- Seals a suction fan's inlet to the underside of a plastic tray in a floor scrubber.
- Datum: the axis of the tray's air hole, and the tray's underside.
- Tray: flat, with a 26 mm hole.
- Fan: inlet of 24, with a flat face round it out to 56 across. Its three feet begin at radius 28, and hold the face 1.7 from the tray.
- Suction 12 kPa; damp air with traces of detergent.
- It must stay put while the fan is offered up from below.
- 3,000 a year.

The feet fix the gap at 1.7 mm, so a 2 mm sheet is squeezed by 15 %. The sheet must be closed-cell sponge, of a grade that takes 35 to 63 kPa at 25 %. At 15 % it then presses with some 20 to 40 kPa: enough to seal at 12 kPa, and only 30 to 60 N over the ring's 1,508 mm², which doesn't bend the tray. Solid rubber of 60 Shore A would take 800 N or more, and bend it. EPDM stands up to damp and detergent.

The ring is 52 mm outside, which keeps it 2 mm clear of the feet; caught under one, it would tilt the fan. Its 28 mm bore leaves 1 mm round the tray's hole, so a slightly misplaced ring doesn't narrow the airway. That makes a sealing face 12 mm wide.

It is cut from self-adhesive sheet with a steel-rule die, which is cheap at this number, and sticks to the tray before the fan arrives.

The part in CadQuery (millimetres):

```python
"""Fan gasket, not yet squeezed. Its face on the fan is z = 0; the tray's underside lies on its top, z = 2."""

import cadquery as cq

GASKET = (52, 28, 2)

d, bore, t = GASKET

result = cq.Workplane("XY").circle(d / 2).circle(bore / 2).extrude(t)
```
